This plate carries a surveying instrument and is tilted by three levelling screws. Datum: centre of the instrument's seat; angles from the first screw.
- Instrument: 90 mm face, three 12.6 mm posts at radius 36, at 0, 120 and 240°. It flares out from 7 mm above the seat.
- Bronze screw nuts at radius 60, same angles: 12 mm diameter, heights -13 to -5, 14.5 mm flange below. Each needs an M3 adjuster from outside and, 90° round, a 3 mm pin, both at -8.5. Keep 13 mm open above.
- Lock ring at -8 to -6, on M3 shoulder screws at radius 22.5, at 72, 192 and 312°. Its lever sweeps 43 to 72°. Near 47° an M3 screw on it, at -1.5, must find a hold.
- Level vial, 14.5 mm, at radius 63, -25°, on three M2 screws.
- Centre 20 mm open.

Pull: 400 N at one nut, 500 N at one post. Outdoors. 2,000 a year.

Bosses, lobes, wells and a lever opening in one piece, 2,000 times a year, call for a die casting in A380, painted.

The seat is a 3.5 mm web inside a rim 4 to 6 mm thick. Lobes of 11.5 mm radius surround the nuts. Cores hollow their roots, and the wide lobe that also holds the level, to thin the metal there. Beside the level they leave only 1.6 mm of the rim, just above the seat.

The seat, the 12.7 mm post holes and the 12 mm nut bores are machined from above in one clamping, so the screws stand square to the seat. The post holes are 6 mm deep and end at the lock ring.

Each nut's flange takes the weight from below. The pin in its reamed cross hole takes the pull the other way.

The lever leaves through an opening in the rim. Above it a notch 12 mm wide takes the securing screw, because the cams don't always come tight at the same angle. The level sits in a 15 mm pocket over a 3 mm web, drilled for its three screws.

The model, in CadQuery:

```python
"""Tribrach plate. The seat's centre, the brief's datum, lies at z = 40 here."""

import math
import cadquery as cq


def polar(radius, angle):
    return radius * math.cos(math.radians(angle)), radius * math.sin(math.radians(angle))


def circle_of(radius, count, first=0):
    return [polar(radius, first + k * 360 / count) for k in range(count)]


def tan(angle):
    return math.tan(math.radians(angle))


def above(z):
    return cq.Workplane("XY", origin=(0, 0, z))


def radial(radius, z, angle, centre=(0, 0)):
    """A face that looks outward from an upright axis."""
    x, y = polar(radius, angle)
    return cq.Workplane(cq.Plane((centre[0] + x, centre[1] + y, z), (0, 0, 1), (*polar(1, angle), 0)))


CENTRE = [(0, 0)]
CAST_WALL = 3.5
STOCK = 0.5  # left on cast faces that are machined
CORE_DRAFT = 2
SHUT_OFF = 3  # lean of the faces on which a die's halves shut
CLEAR = {2: 2.4, 2.5: 2.9, 3: 3.4, 4: 4.5}
PLATE = 2
LEVEL_R = 60
LEVEL_RANGE = (-3, 7)
LEVELS = circle_of(LEVEL_R, 3)
KNOB_Z = (14, 24)
TRIBRACH_Z, SEAT, TRIBRACH_R, DISH_R, LOBE_R = (KNOB_Z[1] - LEVEL_RANGE[0], 46), 40, 52, 47, 11.5
LOBE_ROOT = 10
LEVEL_NUT = 35
BUSH_D = 12
BUSH_FLANGE = (14.5, 1)
ADJUSTER_Z = 31.5  # a screw in each lobe closes the bush's slit until the thread has no play
BUSH_PIN = (3, 6)
WELL_D = 13  # over the bush, at its floor
BUBBLE_ANGLE = -25
BUBBLE, BUBBLE_D = polar(63, BUBBLE_ANGLE), 15
BUBBLE_FLOOR = SEAT - 2
BUBBLE_WEB = 3
BUBBLE_SCREWS = circle_of(4, 3)
FEET_R = 36
FOOT_HOLE = 12.7
FEET = circle_of(FEET_R, 3)
LOCK_RING_Z, LOCK_LEVER, LOCK_SWING, LOCK_SCREW_R, LOCK_REACH = 32, 47, 25, 22.5, 66
LOCK_OVERRUN = 4
LOCK_SCREWS = circle_of(LOCK_SCREW_R, 3, LOCK_LEVER + LOCK_SWING)
SECURING_END = LOCK_REACH - 4
SECURING_NOTCH = (6, 2.4, 6.2)  # in the plate's wall; it takes the tip of the lever's securing screw wherever the cams come tight: half width, depth and height


def slot(a, b, width, z):
    length = math.dist(a, b) + width
    angle = math.degrees(math.atan2(b[1] - a[1], b[0] - a[0]))
    return cq.Workplane("XY", origin=((a[0] + b[0]) / 2, (a[1] + b[1]) / 2, z)).slot2D(length, width, angle)


def posts(spots, d, root, tip, taper=0):
    """Round bosses or core pins, d across at the tip."""
    post = (
        cq.Workplane("XZ")
        .polyline([(0, root), (d / 2 + abs(tip - root) * tan(taper), root), (d / 2, tip), (0, tip)])
        .close()
        .revolve(360, (0, 0, 0), (0, 1, 0))
        .val()
    )
    return cq.Workplane("XY").pushPoints(spots).eachpoint(lambda loc: post.moved(loc))


def arc(centre, radius, first, last):
    """The start, middle and end of an arc."""
    points = [polar(radius, angle) for angle in (first, (first + last) / 2, last)]
    return [(centre[0] + x, centre[1] + y) for x, y in points]


def tribrach_outline(z, inset=0):
    """A disc with three lobes, the first one widened to carry the level."""
    rim_r, lobe_r, root_r = TRIBRACH_R - inset, LOBE_R - inset, LOBE_ROOT + inset
    reach = TRIBRACH_R + LOBE_ROOT  # to the centres of the roots' fillets
    lean = math.degrees(math.asin((LOBE_R + LOBE_ROOT) / reach))
    skew = math.degrees(math.atan2(LEVELS[0][1] - BUBBLE[1], LEVELS[0][0] - BUBBLE[0])) - 90

    start, middle, end = arc(LEVELS[0], lobe_r, skew, 90)
    shape = above(z).moveTo(*start).threePointArc(middle, end)
    for a, b, spot, last in (
        (0, 120, LEVELS[1], 210),
        (120, 240, LEVELS[2], 330),
        (240, 360 + BUBBLE_ANGLE, BUBBLE, 360 + skew),
    ):
        leave = arc(polar(reach, a + lean), root_r, a + 270, a + 180 + lean)
        rim = arc((0, 0), rim_r, a + lean, b - lean)
        enter = arc(polar(reach, b - lean), root_r, b + 180 - lean, b + 90)
        lobe = arc(spot, lobe_r, b - 90, last)
        shape = (
            shape.lineTo(*leave[0])
            .threePointArc(*leave[1:])
            .threePointArc(*rim[1:])
            .threePointArc(*enter[1:])
            .lineTo(*lobe[0])
            .threePointArc(*lobe[1:])
        )
    return shape.close().val()


def lever_room():
    """Where the lock's lever passes the plate's wall, and over it the notch for the securing screw."""
    first, last, ceiling = LOCK_LEVER - LOCK_OVERRUN - 7, LOCK_LEVER + LOCK_SWING + 7, LOCK_RING_Z + PLATE + 0.6
    half, depth, height = SECURING_NOTCH
    inner = TRIBRACH_R - depth
    room = (
        above(TRIBRACH_Z[0])
        .polyline([polar(40, first - 2), polar(70, first + 1), polar(70, last - 1), polar(40, last + 2)])
        .close()
        .extrude(ceiling - TRIBRACH_Z[0], taper=3)
    )
    notch = (
        above(ceiling)
        .transformed(rotate=(0, 0, LOCK_LEVER))
        .center((inner + SECURING_END) / 2, 0)
        .placeSketch(cq.Sketch().rect(SECURING_END - inner, 2 * half).vertices().fillet(0.5))
        .extrude(height, taper=SHUT_OFF)
    )
    return room.union(notch)


def lobe_core():
    """Hollows the roots of the lobes, and the wide lobe between the first levelling screw and the level"""
    low, top, r, inner = TRIBRACH_Z[0], TRIBRACH_Z[1] - CAST_WALL, TRIBRACH_R - 0.8, DISH_R - 3
    passage = SEAT - CAST_WALL - 0.5 - low
    room = (
        above(low)
        .polyline([polar(inner, -6.5), polar(inner, -35.5), polar(r, -35.5), polar(r, -6.5)])
        .close()
        .extrude(passage, taper=CORE_DRAFT)
    )
    for start, end in ((polar(r, -12), polar(64, -12)), (polar(r, -9), polar(r, -33))):
        room = room.union(slot(start, end, 5.4, low).extrude(top - low, taper=CORE_DRAFT))
    for a in (8.5, 111.5, 128.5, 231.5, 248.5):
        room = room.union(posts([polar(r, a)], 5.4 - 2 * (top - low) * tan(CORE_DRAFT), low, top, CORE_DRAFT))
        room = room.union(
            above(low)
            .transformed(rotate=(0, 0, a))
            .center((inner + r) / 2, 0)
            .rect(r - inner, 4.8)
            .extrude(passage, taper=CORE_DRAFT)
        )
    return room


def tribrach_casting():
    low, top = TRIBRACH_Z
    ring = LOCK_RING_Z + PLATE
    body = cq.Solid.makeLoft([tribrach_outline(low), tribrach_outline(top, (top - low) * tan(1.5))], True)
    return (
        cq.Workplane(obj=body)
        .faces(">Z")
        .edges()
        .fillet(1.5)
        .cut(posts(CENTRE, 2 * DISH_R - 2, top, SEAT + STOCK, 8))
        .cut(posts(CENTRE, 2 * DISH_R + 1, low, SEAT - CAST_WALL, 3))
        .union(posts(FEET, FOOT_HOLE + 5, SEAT - 1, ring, 3))
        .union(posts(LOCK_SCREWS, 9, SEAT - 1, ring, 3))
        .cut(posts(CENTRE, 26, top, low, 3))
        .cut(posts(FEET, FOOT_HOLE - 3, top, low, 3))
        .cut(posts(LEVELS, WELL_D, top, LEVEL_NUT, 3))
        .cut(posts(LEVELS, BUSH_D - 2, low, LEVEL_NUT, 3))
        .cut(posts(LEVELS, BUSH_FLANGE[0] + 0.4, low, low + BUSH_FLANGE[1], 3))
        .cut(posts([BUBBLE], BUBBLE_D, top, BUBBLE_FLOOR, 1.5))
        .cut(posts([BUBBLE], BUBBLE_D, low, BUBBLE_FLOOR - BUBBLE_WEB, 3))
        .cut(lever_room())
        .cut(lobe_core())
    )


plate = (
    tribrach_casting()
    .cut(posts(CENTRE, 2 * DISH_R - 2, SEAT, SEAT + 2))
    .cut(posts(FEET, FOOT_HOLE, SEAT, LOCK_RING_Z + PLATE))
    .cut(posts(FEET, FOOT_HOLE, SEAT, SEAT - 0.5, 45))
    .cut(posts(LOCK_SCREWS, 3, SEAT, LOCK_RING_Z + PLATE))
    .cut(posts(LEVELS, BUSH_D, LEVEL_NUT, TRIBRACH_Z[0]))
    .cut(
        posts(
            [(BUBBLE[0] + x, BUBBLE[1] + y) for x, y in BUBBLE_SCREWS],
            CLEAR[2],
            BUBBLE_FLOOR,
            BUBBLE_FLOOR - BUBBLE_WEB,
        )
    )
)

# the adjusters' threads and the bush pins' holes
for k, spot in enumerate(LEVELS):
    depth = LOBE_R - BUSH_D / 2 + 0.3
    plate = plate.cut(radial(LOBE_R, ADJUSTER_Z, 120 * k, spot).circle(3 / 2).extrude(-depth))
    plate = plate.cut(radial(LOBE_R, ADJUSTER_Z, 120 * k + 90, spot).circle((BUSH_PIN[0] - 0.02) / 2).extrude(-depth))

result = plate
```
